We need a mounting pad between a portal's beam and a robot that hangs from it, 50 a year.

Datum: the pad's centre, x along the beam. Above is a welded shoe, 400 × 490 mm and not flat, with four 18 mm holes at x ±165, y ±218. M16 bolts come down through them, over 50 mm shims that level the pad, and reach 19 mm into it. Below is the robot's base, 340 mm square, with four M16 screws at ±138 both ways that reach 23 mm up. It is located by two 12 mm pins at x ±152, y 0, each 24 mm long and half in the pad.

The robot and its load weigh 2.5 kN. A crash into a stop can tip the base with about 23 kN·m. The base needs a flat, bare metal seat.

Two M16 screws share the crash moment on each side: 23/0.276 = 83 kN a pair. They pull 80 mm inside the shim line, which bends the pad with at most 83 × 0.08 = 6.7 kN·m. Across the section through the threads, 368 mm of steel at 24 mm thick, that is 6M/(bt²) ≈ 190 MPa. S235 of this thickness yields at about 225 MPa, so I wouldn't go thinner. The same 24 mm holds the 23 mm of screw.

The blank is cut by laser to the shoe's outline, 400 × 490 mm. Only the lower face is milled, and it stays unpainted. Because the pad is bolted over shims, it can be levelled without being pulled to the shape of the welded shoe. Both sets of M16 threads go right through. The two pin holes are reamed 12 mm deep from the milled face, so that a replacement robot returns to its place.

CAD program (build123d, mm):

```python
"""Robot pad."""

import math
from collections import namedtuple
from build123d import *

Holes = namedtuple("Holes", "face spots d depth kind sink pitch", defaults=("drill", None, None))
WAYS = {"+X": (1, 0, 0), "-X": (-1, 0, 0), "+Y": (0, 1, 0), "-Y": (0, -1, 0), "+Z": (0, 0, 1), "-Z": (0, 0, -1)}


def facing(way, x=0, y=0, z=0):
    """The plane through a point that looks along an axis."""
    return Plane((x, y, z), x_dir=(0, 1, 0) if way[1] == "X" else (1, 0, 0), z_dir=WAYS[way])


def polar(r, angle, x=0, y=0):
    return x + r * math.cos(math.radians(angle)), y + r * math.sin(math.radians(angle))


def circle_of(pcd, n, start=0):
    return [polar(pcd / 2, start + 360 * k / n) for k in range(n)]


def corners(a, b, x=0, y=0):
    return [(x + i * a / 2, y + j * b / 2) for i, j in ((1, 1), (-1, 1), (-1, -1), (1, -1))]


PITCH = {3: 0.5, 4: 0.7, 5: 0.8, 6: 1, 8: 1.25, 10: 1.5, 12: 1.75, 16: 2, 20: 2.5}
TAP_DRILL = {3: 2.5, 4: 3.3, 5: 4.2, 6: 5, 8: 6.8, 10: 8.5, 12: 10.2, 16: 14, 20: 17.5}
LEAD = 0.5  # lead-in of seats and spigots
EDGE_BREAK = 0.3  # cut edges that lie open to the hand are dressed to this chamfer at the bench, before welding and painting
CAP_W = 490
BOLT_ROW = 218
PAD_L = 400
PAD_T = 24
PAD_BOLT_PITCH = 330
BASE_BOLT_SQUARE, DOWEL, DOWEL_L, DOWEL_PITCH, DOWEL_SLOT = 276, 12, 24, 304, 2
PAD_TAPS = Holes(facing("+Z", z=PAD_T), corners(PAD_BOLT_PITCH, 2 * BOLT_ROW), 16, PAD_T, "tap")
PAD_BASE_TAPS = Holes(facing("-Z"), corners(BASE_BOLT_SQUARE, BASE_BOLT_SQUARE), 16, PAD_T, "tap")
PAD_DOWELS = Holes(facing("-Z"), circle_of(DOWEL_PITCH, 2), DOWEL, DOWEL_L / 2, "ream")
DOWN = (Align.CENTER, Align.CENTER, Align.MAX)
CUT = Mode.SUBTRACT


def tap_drill(holes):
    return holes.d - holes.pitch if holes.pitch else TAP_DRILL[holes.d]


def tap_run(holes):
    """How far the tap drill goes past the thread."""
    return 3 * (holes.pitch or PITCH[holes.d])


def slot_ends(holes):
    spot = Vector(holes.spots[-1])
    return [spot + spot.normalized() * end * DOWEL_SLOT / 2 for end in (1, -1)]


def drill(*patterns):
    for holes in patterns:
        if holes.kind == "dowel":
            with BuildSketch(holes.face) as slot:
                SlotCenterPoint(holes.spots[-1], slot_ends(holes)[0], holes.d)
            extrude(slot.sketch, amount=-holes.depth, mode=CUT)
            holes = holes._replace(spots=holes.spots[:-1])
        if not holes.spots:
            continue
        with Locations(*(Location(holes.face) * Pos(x, y) for x, y in holes.spots)):
            Cylinder(holes.d / 2, holes.depth, align=DOWN, mode=CUT)
            if holes.kind == "tap":
                Cylinder(tap_drill(holes) / 2, holes.depth + tap_run(holes), align=DOWN, mode=CUT)
            if holes.kind == "bore":
                Cone(holes.d / 2, holes.d / 2 + LEAD, LEAD, align=DOWN, mode=CUT)
            if holes.sink:
                Cylinder(holes.sink[0] / 2, holes.sink[1], align=DOWN, mode=CUT)
            if holes.kind == "jig":
                with Locations((0, 0, -holes.sink[1])):
                    Cone(0, holes.sink[0] / 2, holes.sink[0] / 2 / math.tan(math.radians(59)), align=DOWN, mode=CUT)


def break_edges(piece):
    """Chamfers the outline at both ends of an extrusion."""
    levels = piece.edges().group_by(Axis.Z)
    chamfer(levels[0] + levels[-1], EDGE_BREAK)


def plate(w, h, t, *patterns, r=0, dressed=False):
    with BuildPart() as piece:
        with BuildSketch():
            RectangleRounded(w, h, r) if r else Rectangle(w, h)
        extrude(amount=t)
        if dressed:
            break_edges(piece)
        drill(*patterns)
    return piece.part


result = plate(PAD_L, CAP_W, PAD_T, PAD_TAPS, PAD_BASE_TAPS, PAD_DOWELS, r=5, dressed=True)
```
